Each work light on a slope mower needs a mount that lets the user tilt the beam and then keeps it there.
- It stands on a flat steel shelf, on an M6 stud that comes up through the shelf and takes a lock nut.
- The lamp has two lugs with outer faces 37 mm apart, each with an M5 thread. The threads' common axis is 50 mm above the shelf, straight over the stud.
- The lamp's body reaches 28 mm in front of that axis and 26 mm behind it. It begins 7 mm above the axis, and its centre is 28.5 mm above it.
- An M12 bolt crosses 17 mm in front of the stud, 36 mm above the shelf, and a 30 mm tube crosses 26 mm behind the stud, 41 mm above the shelf. The mount has to pass between them. The two plates that hold the bolt, one on each side of the mount, are rounded to a 13 mm radius about it and also lie under the lamp. The lamp's back edge is only 1 mm above the tube, so from level the beam can tilt only downward.
- The lamp weighs 300 g; allow ten times its weight as shock, from any side.
- Stones, wet grass and hosing down, and repeated adjustment that would scratch off paint.
- 800 a year.

A U of flat bar does the job in one piece: its base sits on the stud and its legs clamp the lamp's lugs, so the two M5 screws hold the tilt by friction. I use 18 × 2.5 mm bar in 304 stainless, which needs no paint where the lamp is turned.

The U is 42 mm wide outside, which leaves 37 mm for the lugs. The legs are 56 mm high and end 6 mm above the screws, just short of the lamp's body. Holes are 6.6 mm in the base and 5.5 mm in the legs.

The end of each leg is rounded to a 9 mm radius. With square ends the beam would tilt down only about 7° before the lamp's body struck their front corners; the round ends clear the body up to about 48°, and 3.25 mm of metal stays above the hole. The beam itself can tilt down about 24°, where the lamp's body meets the plates that hold the M12 bolt.

Sideways shock is the worst case, because the bar is thin that way. A force of 30 N, 78.5 mm above the shelf and shared by two legs, gives about 63 MPa in the legs and about 100 MPa across the hole in the base. The bar is bent first and drilled in a jig afterwards, so both leg holes line up.

The model, in build123d:

```python
"""Light stirrup, modelled upside down: the face that stands on the shelf is z = 0, and the legs point to -z."""

import math
from functools import cache
from build123d import *

def tan(angle):
    return math.tan(math.radians(angle))


SIDES = (-1, 1)
M5 = 5.5
M6 = 6.6
SHELF_Z = 378
LIGHT_PIN = (-74, 428)
STIRRUP_W = 42
STIRRUP_T = 2.5


def at(point, z=(0, 0, 1), x=None):
    return Location(Plane(origin=point, z_dir=z, x_dir=x))


def across(x, point, way):
    """A place on a side face: z points along x that way, y up."""
    return at((x, *point), (way, 0, 0), (0, way, 0))


def drill(places, d, deep=12):
    """Holes through sheet, square to each place."""
    with Locations(*places):
        Cylinder(d / 2, deep, mode=Mode.SUBTRACT)


def has_edge(corners, a, b):
    return any((p - b).length < 0.01 and (q - a).length < 0.01 for p, q in zip(corners, corners[1:] + corners[:1]))


def folded(facets, folds, t, inside=None, radius=None):
    """Sheet metal under a skin of flat facets. Edges named in folds are bent; other edges that meet are left as open weld seams."""
    radius, skin, normal, flats, roots = radius or t, {}, {}, {}, {}
    for name, corners in facets.items():
        corners = [Vector(c) for c in corners]
        n = sum((a.cross(b) for a, b in zip(corners, corners[1:] + corners[:1])), Vector()).normalized()
        flip = inside is not None and n.dot(corners[0] - Vector(inside)) < 0
        skin[name], normal[name] = (corners[::-1], -n) if flip else (corners, n)
    for name in dict.fromkeys(f for fold in folds for f in fold):
        corners, n = skin[name], normal[name]
        flat = Face(Wire.make_polygon(corners))
        for k, a in enumerate(corners):
            before, b, after = corners[k - 1], corners[(k + 1) % len(corners)], corners[(k + 2) % len(corners)]
            for other in (o for o in skin if has_edge(skin[o], a, b)):
                along = (b - a).normalized()
                inward, angle = n.cross(along), n.get_angle(normal[other])
                convex, bent = normal[other].dot(inward) < 0, (name, other) in folds or (other, name) in folds
                back = (radius + t * convex) * tan(angle / 2) if bent else 0.1 + t * convex * tan(angle / 2)
                p, q = (end + along * way * (4 * back if (near - end).dot(inward) > 0.01 else t * bent) for end, near, way in ((a, before, -1), (b, after, 1)))
                flat = flat.cut(Face(Wire.make_polygon([p - inward * 0.01, q - inward * 0.01, q + inward * back, p + inward * back]))).faces().sort_by(SortBy.AREA)[-1]
                roots[name, other] = (a + inward * back, along, inward, angle, convex)
        flats[name] = flat
    solids = [Solid.extrude(flat, -normal[name] * t) for name, flat in flats.items()]
    for one, other in folds:
        start, along, inward, angle, convex = roots[one, other]
        spans = [[(Vector(v) - start).dot(along) for v in flats[f].vertices() if abs((Vector(v) - roots[f, g][0]).dot(roots[f, g][2])) < 0.001] for f, g in ((one, other), (other, one))]
        p, q, n = start + along * max(map(min, spans)), start + along * min(map(max, spans)), normal[one]
        axis = Axis(p - n * (radius + t), along) if convex else Axis(p + n * radius, -along)
        solids.append(Solid.revolve(Face(Wire.make_polygon([p, q, q - n * t, p - n * t])), angle, axis))
    return solids[0].fuse(*solids[1:], tol=0.0001).clean()


def channel(width, length, deep, t):
    """A U with its back on z = 0 and its two flanges hanging at the ends of its width."""
    facets = {s: [(s * width / 2, y, z) for y, z in ((-length / 2, 0), (length / 2, 0), (length / 2, -deep), (-length / 2, -deep))] for s in SIDES}
    facets[0] = [(a * width / 2, b * length / 2, 0) for a, b in ((-1, -1), (1, -1), (1, 1), (-1, 1))]
    return folded(facets, [(0, -1), (0, 1)], t, (0, 0, -1))


STIRRUP_H = LIGHT_PIN[1] - SHELF_Z
STIRRUP_LEG, STIRRUP_BAR = STIRRUP_H + 6, 18


@cache
def make_light_stirrup():
    end = STIRRUP_BAR / 2  # radius of the legs' round ends, which clear the lamp's body when it tilts
    with BuildPart() as stirrup:
        add(channel(STIRRUP_W, STIRRUP_BAR, STIRRUP_LEG - end, STIRRUP_T))
        with Locations(*[across(s * (STIRRUP_W - STIRRUP_T) / 2, (0, end - STIRRUP_LEG), 1) for s in SIDES]):
            Cylinder(end, STIRRUP_T)
        drill([(0, 0)], M6)
        drill([across(0, (0, -STIRRUP_H), 1)], M5, 2 * STIRRUP_W)
    return stirrup.part


result = make_light_stirrup()
```
